We need the centre of the base for a light table toy. It joins four legs and a mast, which a child pushes in with up to 30 N each. Heights are from the floor, distances from the mast's axis.

The legs stand 90° apart. From 24 mm outward each is 22.4 mm wide at the floor and 9.2 mm high, with its top edges rounded to 7.6 mm. At its inner end is an upright 3.6 mm hole, from the floor to 5.2 mm up, where the collar round it is 5.4 mm across. Its centre is 20 mm out along the leg and 5.8 mm to the right, looking outward.

The mast has a round spigot, 7.8 mm long, that tapers from 6.9 mm at its shoulder to 6.74 mm. Four crush ribs on its upper 4.2 mm narrow with it, from 7.11 to 7.01 mm across. The shoulder rests 16 mm up. Mast and load weigh under 40 g. Only the legs may touch the floor. The piece is in full view, indoors, in the sun. Quantity: 200,000 a year.

Everything here is pushed in along the vertical, so one ABS injection moulding can form it all with a plain two-part mould.

The shell is 60.6 mm across with 1.2 mm walls, and its rim stays 1.4 mm off the floor so that the legs carry. Four arches, 0.1 mm wider than the legs on either side, keep them from swinging.

Inside, four 4.8 mm posts come down to 5.2 mm and bear on the legs. From there pegs run on to 0.1 mm above the floor, using the hole's whole length. Their crush ribs are 0.12 mm tight, which absorbs moulding scatter. A tapered bore, about 2 mm wide at its mouth, cores each post against sink marks.

The mast's socket is 8 mm deep and narrows from 7.0 to 6.82 mm, so the spigot drops in freely before it grips. Ribs 0.9 mm thick tie the posts to the socket's tube. A 2 mm deep well with four ribs surrounds the socket.

The model, in build123d:

```python
"""Dome."""

import functools
import math
from build123d import *

WALL = 1.2
RIB = 1.0
DRAFT = 1
SEAT_DRAFT = 0.55  # on the pegs
CRUSH = 0.2  # here only an allowance outside a peg, for cutting its lead-in
PLUG_CRUSH = 0.12  # over its crush ribs a peg is so much larger than the leg's hole; it goes home with 20 to 30 N
CRUSH_R = 0.3
CORE_PLAY = 0.1  # between its ribs a peg is so much smaller than the hole
LEAD_IN = 0.3
LEGS = 4
LEG_ROOT = 24
LEG_W = 22.4
LEG_H = 9.2
LEG_R = 7.6
TAB_HOLE_D = 3.6
TAB_HOLE = (20, -5.8)
TAB_COLLAR_Z = 5.2
DOME_D = 60.6
DOME_RIM_Z = 1.4
DOME_TOP_Z = 16
DOME_FLAT_D = 26
DOME_WELL_D = 15.6
DOME_WELL_DEPTH = 2
DOME_POST_D = 4.8
DOME_RIB = (0.9, 9)  # ties each post to the socket: thickness, lower edge
ARCH_TURN = 45  # the first arch, from the dome's x
DOME_POST_BORE = (1.5, 13)  # diameter, depth
DOME_SHOULDER = (8, 5.5)  # how far in and down its shoulder is rounded
SPIGOT_D = 7
SPIGOT_L = 8
SPIGOT_TAPER = 0.09  # a side, over its length
SOCKET_TUBE_D = SPIGOT_D + 2 * WALL
SLOPE = math.tan(math.radians(DRAFT))
SEAT_SLOPE = math.tan(math.radians(SEAT_DRAFT))


def drafted_box(x, y, length, width, root, tip):
    """A rib or block of that size at its tip, which thickens toward its root."""
    more = SLOPE * abs(tip - root)
    with BuildPart(mode=Mode.PRIVATE) as block:
        for z, grow in ((root, more), (tip, 0)):
            with BuildSketch(Plane.XY.offset(z)), Locations((x, y)):
                Rectangle(length + 1.2 * grow, width + 1.2 * grow)
        loft(ruled=True)
    return block.part


def drafted_boss(x, y, d, root, tip, slope=SLOPE):
    """A round boss of that diameter at its tip, which thickens toward its root."""
    way = 1 if tip > root else -1
    return Solid.make_cone(d / 2 + slope * abs(tip - root), d / 2, abs(tip - root), Plane((x, y, root), z_dir=(0, 0, way)))


def peg(x, y, d, root, tip, crush=CRUSH, slope=SLOPE):
    """A peg for a socket of that diameter: a drafted core with three straight crush ribs and a lead-in."""
    with BuildPart(mode=Mode.PRIVATE) as pin:
        add(drafted_boss(x, y, d - CORE_PLAY - 2 * slope * abs(tip - root), root, tip, slope))
        with Locations((x, y, (root + tip) / 2)):
            with PolarLocations((d + crush) / 2 - CRUSH_R, 3, 90):
                Cylinder(CRUSH_R, abs(tip - root))
        with BuildPart(mode=Mode.INTERSECT) as blunt:
            with Locations((x, y, (root + tip) / 2)):
                Cylinder(d / 2 + CRUSH, abs(tip - root))
            chamfer(blunt.edges().group_by(Axis.Z)[-1 if tip > root else 0], LEAD_IN + CRUSH)
    return pin.part


@functools.cache
def dome_hull(inset=0.0):
    rim, top = DOME_D / 2 - inset, DOME_TOP_Z - inset
    with BuildPart(mode=Mode.PRIVATE) as hull:
        with BuildSketch(Plane.XZ):
            with BuildLine():
                Polyline((DOME_FLAT_D / 2, top), (0, top), (0, DOME_RIM_Z), (rim, DOME_RIM_Z))
                Bezier((rim, DOME_RIM_Z), (rim - 1, top - DOME_SHOULDER[1] + inset / 2), (rim - DOME_SHOULDER[0] + inset / 2, top), (DOME_FLAT_D / 2, top))
            make_face()
        revolve(axis=Axis.Z)
    return hull.part.rotate(Axis.Z, 90)


@functools.cache
def leg_arch():
    """The opening in the dome that a leg passes through."""
    half = LEG_W / 2 + 0.1
    with BuildPart(mode=Mode.PRIVATE) as arch:
        with BuildSketch(Plane.YZ.offset(LEG_ROOT - 3)) as section:
            Polygon((-half, 0), (half, 0), (half - 2 * SLOPE * LEG_H, LEG_H), (2 * SLOPE * LEG_H - half, LEG_H), align=None)
            fillet(section.vertices().group_by(Axis.Y)[-1], LEG_R)
        extrude(amount=DOME_D / 2 - LEG_ROOT + 5)
    return arch.part


well_z, post_r = DOME_TOP_Z - DOME_WELL_DEPTH, math.hypot(*TAB_HOLE)
with BuildPart() as room:
    add(dome_hull(WALL))
    add(drafted_boss(0, 0, DOME_WELL_D + 2 * WALL, DOME_TOP_Z, well_z - WALL), mode=Mode.SUBTRACT)
    add(drafted_boss(0, 0, SOCKET_TUBE_D, DOME_TOP_Z, DOME_TOP_Z - SPIGOT_L), mode=Mode.SUBTRACT)
    with PolarLocations(0, LEGS, ARCH_TURN + math.degrees(math.atan2(TAB_HOLE[1], TAB_HOLE[0]))):
        add(drafted_box((SPIGOT_D / 2 + post_r) / 2, 0, post_r - SPIGOT_D / 2, DOME_RIB[0], DOME_TOP_Z, DOME_RIB[1]), mode=Mode.SUBTRACT)
with BuildPart() as dome:
    add(dome_hull())
    add(room.part, mode=Mode.SUBTRACT)
    with PolarLocations(0, LEGS, ARCH_TURN):
        add(leg_arch(), mode=Mode.SUBTRACT)
    with PolarLocations(0, LEGS, ARCH_TURN):  # the posts run through the legs' collars to just above the floor
        add(drafted_boss(*TAB_HOLE, DOME_POST_D, DOME_TOP_Z, TAB_COLLAR_Z) & dome_hull(WALL / 2))
        add(peg(*TAB_HOLE, TAB_HOLE_D, TAB_COLLAR_Z, 0.1, PLUG_CRUSH, SEAT_SLOPE))
        add(drafted_boss(*TAB_HOLE, DOME_POST_BORE[0], 0, DOME_POST_BORE[1]), mode=Mode.SUBTRACT)
    with BuildSketch(Plane.XY.offset(well_z)):  # well round the mast's socket, with four ribs
        Circle(DOME_WELL_D / 2)
        Circle(SOCKET_TUBE_D / 2, mode=Mode.SUBTRACT)
        with PolarLocations(0, 2, ARCH_TURN, 180):
            Rectangle(DOME_WELL_D + 1, RIB, mode=Mode.SUBTRACT)
    extrude(amount=DOME_WELL_DEPTH, mode=Mode.SUBTRACT)
    with BuildSketch(Plane.XZ):  # the mast's socket
        Polygon((0, DOME_TOP_Z - SPIGOT_L), (SPIGOT_D / 2 - SPIGOT_TAPER, DOME_TOP_Z - SPIGOT_L), (SPIGOT_D / 2, DOME_TOP_Z - LEAD_IN), (SPIGOT_D / 2 + LEAD_IN, DOME_TOP_Z), (0, DOME_TOP_Z), align=None)
    revolve(axis=Axis.Z, mode=Mode.SUBTRACT)

result = dome.part
```
